Behind a welding robot's elbow, a greased gear pair needs a lid that also holds a shaft seal of 70 x 85 x 7 mm round the gear's turning nose. From the gear's axis, with x toward the motor and y up, the aluminium housing's flat face is an octagon about 127 mm across, joined to a pod 68 mm wide that reaches 115 mm out, 11° below x. It has eight M4 threads: six on a 127 mm circle at 65, 115, 155, 206, 241 and 299°, and two in the pod, 108 mm out along its middle line and 27 mm to each side. Old grease must be able to leave low down, within 57 mm of the axis. The gears stay below the face, spatter lands outside, and we need 300 a year.

The seal sets the thickness. It is 7 mm wide, and I want a 1 mm lip outside it so that grease pressure can't push it out. That makes 8 mm, a stock plate size.

I laser-cut the blank from 6061-T6, which expands like the housing. Its outline follows the housing's face, so hardly an edge stands out to collect spatter: 1.7 mm at most, in the lower corner between octagon and pod. The mill then bores the 85 mm seal seat from the inner side and opens the lip to 76 mm, which leaves 3 mm round the turning nose. The seal is pressed in on the bench, before the lid goes on.

Eight plain 4.5 mm holes take the screws. The grease outlet is an M6 thread 50 mm from the axis at 290°. It is low in the gear room and leaves about 4.5 mm of metal to the seal's seat. The lid is painted.

CAD program (CadQuery, mm):

```python
"""J4 gear cover. J4 is the gear's axis, at x = 0, y = 158, with x toward the motor and y up. The outer face is z = 0 and the inner one z = 8."""

import math
import cadquery as cq

J4_OFFSET = 158  # the gear's axis above the origin
LEAD_IN = 0.5  # chamfer at the mouth of each seat
CLEAR = {2.5: 2.9, 3: 3.4, 4: 4.5, 5: 5.5, 6: 6.6, 8: 9, 10: 11, 12: 13.5}


def polar(r, angle, centre=(0, 0)):
    return centre[0] + r * math.cos(math.radians(angle)), centre[1] + r * math.sin(math.radians(angle))


def outline(points, radius=0):
    """A closed wire through corner points (u, v) or (u, v, radius), its corners rounded as far as there is room."""
    corners, count = [cq.Vector(*p[:2]) for p in points], len(points)
    along = [(corners[(k + 1) % count] - corners[k]).normalized() for k in range(count)]
    radii = [p[2] if len(p) > 2 else radius for p in points]
    runs = [r * math.tan(along[k - 1].getAngle(along[k]) / 2) for k, r in enumerate(radii)]
    for k in range(count):
        room = 0.96 * (corners[k] - corners[k - 1]).Length / max(runs[k - 1] + runs[k], 1e-9)
        runs[k - 1], runs[k] = runs[k - 1] * min(room, 1), runs[k] * min(room, 1)
    start = corners[0] + along[0] * runs[0]
    wire = cq.Workplane("XY").moveTo(start.x, start.y)
    for k in [*range(1, count), 0]:
        before = corners[k] - along[k - 1] * runs[k]
        after = corners[k] + along[k] * runs[k]
        wire = wire.lineTo(before.x, before.y).tangentArcPoint((after.x, after.y), relative=False)
    return wire.close()


J4 = (0, J4_OFFSET)
J4_MOTOR_ANGLE = -11
POD_HALF, POD_REACH = 34, 115


def on_pod(radial, across):
    """A point of the J4 motor's pod, along and across the line from the J4 axis to the motor."""
    return polar(across, J4_MOTOR_ANGLE + 90, polar(radial, J4_MOTOR_ANGLE, J4))


BARREL = [(x, J4_OFFSET + z) for x, z in ((0, -64), (34, -63), (62, -30), (63, 29), (29, 63), (0, 64), (-29, 63), (-63, 29), (-62, -30), (-34, -63))]
GEAR_COVER_HOLES = [polar(63.5, a, J4) for a in (65, 115, 155, 206, 241, 299)] + [on_pod(POD_REACH - 7, way * (POD_HALF - 7)) for way in (1, -1)]
J4_REAR_SEAL = (70, 85, 7)

GEAR_COVER = 8
J4_OUTLET = polar(50, 290, J4)
GEAR_COVER_OUTLINE = BARREL[:2] + [(*on_pod(59.5, -POD_HALF), 8), (*on_pod(POD_REACH, -POD_HALF), 7), (*on_pod(POD_REACH, POD_HALF), 7), (*on_pod(57.5, POD_HALF), 3)] + BARREL[3:]

blank = outline(GEAR_COVER_OUTLINE, 12).extrude(GEAR_COVER)

# seal seat, and way for the gear's nose
part = (
    blank.faces(">Z").workplane(origin=(*J4, 0))
    .cboreHole(J4_REAR_SEAL[0] + 6, J4_REAR_SEAL[1], J4_REAR_SEAL[2])
    .faces(">Z").edges("%CIRCLE").edges(cq.selectors.RadiusNthSelector(-1))
    .chamfer(LEAD_IN)
)

# screw holes
part = part.faces(">Z").workplane(origin=(0, 0, 0)).pushPoints(GEAR_COVER_HOLES).hole(CLEAR[4])

# J4 grease outlet
part = part.faces(">Z").workplane(origin=(0, 0, 0)).pushPoints([J4_OUTLET]).hole(6)

result = part
```
